- One of two identical upright plates that flank the tilting camera in a quadcopter's nose, and keep roof and deck apart and in line there.
- Datum: the camera's tilt axis; x forward, y up.
- Deck face at y -12.8, roof's underside at y 12.2; both are 2 thick.
- Each has two slots, 8.1 x 2.3, centred at x -11.2 and 4.8.
- An M2 screw on the axis is both pivot and clamp.
- Beside the plate sits a spacer that must not turn with the camera. It has a 2.7 mm peg at x -6, y 0, which reaches 1.8 into the plate.
- Load: an 8 g camera, and knocks on the nose.
- 1,000 a year.

The plate is held by its own shape: two tabs above and two below drop into the slots, and the 25 high shoulders between them set the distance from deck to roof. No screws into its edges are needed.

I rout it from 2 mm carbon-epoxy plate. The tabs are 7.8 long and 2 high, which leaves 0.15 play all round and ends them flush with the outer faces.

A round cutter leaves a fillet beside each tab, and that would hold the shoulder off the deck. So 1.6 reliefs are cut into those corners. The front tabs run straight into the front edge and need none there.

The pivot hole is 2.2 for the M2 screw. A 3 mm hole, 6 behind it, takes the spacer's peg, so tightening or tilting can't carry the spacer round. A 4 x 13 window behind that takes out some weight.

The part in FreeCAD (millimetres):

```python
"""Camera plate. Flat, with the tilt axis as its origin; its y stands upright in the aircraft."""

import math
import FreeCAD as App
import Part
from FreeCAD import Vector

BOTTOM_T, ARM_T, DECK_T, TOP_T, BAY_H = 2.5, 6, 2, 2, 25  # thicknesses and deck spacing
BUTTON_H = 1.65
Z_BOTTOM = BUTTON_H
Z_ARM = Z_BOTTOM + BOTTOM_T
Z_DECK = Z_ARM + ARM_T
Z_BAY = Z_DECK + DECK_T
Z_TOP = Z_BAY + BAY_H
M2_HOLE = 2.2
SIDE_T = 2
TAB_XS = (85.8, 101.8)
TAB_L = 7.8
RELIEF_D, RELIEF_IN = 1.6, (0.75, 0.25)  # dog-bone corners: drill, and its centre inside the corner
CAMERA_X = 97
CAMERA_Z = Z_BAY + 12.8
PEG_AT = -6
PEG_HOLE = 3
SIDE_BACK, SIDE_WINDOW = 76, (84.5, 4, 13)


def outline(corners, thickness):
    """A plate through corners (x, y, radius)."""
    points = [Vector(x, y, 0) for x, y, _ in corners]
    solid = Part.Face(Part.makePolygon(points + points[:1])).extrude(Vector(0, 0, thickness))
    for radius in sorted({c[2] for c in corners} - {0}):
        spots = [c[:2] for c in corners if c[2] == radius]
        edges = [e for e in solid.Edges
                 if any(math.dist((e.CenterOfMass.x, e.CenterOfMass.y), s) < 1e-4 for s in spots)]
        solid = solid.makeFillet(radius, edges)
    return solid


SIDE_RELIEFS = [(x + way * (TAB_L / 2 + RELIEF_IN[0]) - CAMERA_X, z + up * RELIEF_IN[1] - CAMERA_Z)
                for x, way in ((TAB_XS[0], -1), (TAB_XS[0], 1), (TAB_XS[1], -1)) for z, up in ((Z_BAY, -1), (Z_TOP, 1))]


def camera_plate_edge():
    (a, b), (c, d) = [(x - TAB_L / 2 - CAMERA_X, x + TAB_L / 2 - CAMERA_X) for x in TAB_XS]
    back = SIDE_BACK - CAMERA_X
    edge = lambda y, tip: [(back, y, 1), (a, y, 0), (a, tip, 0), (b, tip, 0), (b, y, 0), (c, y, 0), (c, tip, 0), (d, tip, 0)]
    upper, lower = edge(Z_TOP - CAMERA_Z, Z_TOP + TOP_T - CAMERA_Z), edge(Z_BAY - CAMERA_Z, Z_BAY - TOP_T - CAMERA_Z)
    return lower + upper[::-1] + [(back + 3, 0, 8)]


plate = outline(camera_plate_edge(), SIDE_T)

cuts = [Part.makeCylinder(RELIEF_D / 2, SIDE_T + 2, Vector(x, y, -1)) for x, y in SIDE_RELIEFS]

window_x, window_w, window_h = SIDE_WINDOW
window = Part.makeBox(window_w, window_h, SIDE_T + 2,
                      Vector(window_x - CAMERA_X - window_w / 2, -window_h / 2, -1))
upright = [e for e in window.Edges if e.BoundBox.ZLength > 1]
cuts.append(window.makeFillet(1.8, upright))

cuts.append(Part.makeCylinder(PEG_HOLE / 2, SIDE_T + 2, Vector(PEG_AT, 0, -1)))
cuts.append(Part.makeCylinder(M2_HOLE / 2, SIDE_T + 2, Vector(0, 0, -1)))

for tool in cuts:
    plate = plate.cut(tool)

result = plate.removeSplitter()
Part.show(result)
```
